- Two of these close the ends of a magnet rotor and give the balancing machine metal to remove.
- Datum: the shaft axis and the rotor core's end face.
- Shaft seat: 17.04 mm. At one end a shaft collar of 19.5 mm stands 3 mm from the core, and the part fills that space.
- The magnets' ends are glued to it, out to 30.8 mm diameter; it must not short their field.
- The finished rotor slides through a 32 mm bore.
- Speed up to 5000 rpm, about 100 °C.
- 60,000 a year.

Steel across the magnets' ends would lead their flux round the air gap. Brass doesn't, it is heavy for its size, and C360 turns and drills quickly from hollow bar.

The ring is 3 mm thick, as the collar allows. Its 17 mm bore presses on the seat with 0.04 mm interference. At 30 mm outside it backs most of each magnet's end, yet stays inside the magnets' circle and can't touch the bore when the rotor is slid in.

Eight holes of 2 mm on a 24 mm circle are there from the start, and the balancer opens those on the heavy side. The core and the brittle magnets lie right behind the ring, so the cutter is flat-ended and stops 0.2 mm short of them. A hole opened to 4 mm, 2.8 mm deep, loses 26 mm³, or 0.22 g, at 12 mm radius: 2.7 g mm. At that size it still clears the 19.5 mm collar. The edges of the bore and of the outside have 0.3 mm chamfers, which lead the ring on.

The part in CadQuery (millimetres):

```python
"""Balance ring."""

import cadquery as cq

CORE_SEAT_D = 17
BALANCE_D, BALANCE_T, BALANCE_HOLES, BALANCE_HOLE_D, BALANCE_CIRCLE = 30, 3, 8, 2, 24

result = (
    cq.Workplane("XY")
    .circle(BALANCE_D / 2)
    .circle(CORE_SEAT_D / 2)
    .extrude(BALANCE_T)
    .edges("%CIRCLE")
    .chamfer(0.3)
    # opened one by one to balance the rotor
    .copyWorkplane(cq.Workplane("XY"))
    .polarArray(BALANCE_CIRCLE / 2, 0, 360, BALANCE_HOLES)
    .circle(BALANCE_HOLE_D / 2)
    .cutThruAll()
)
```
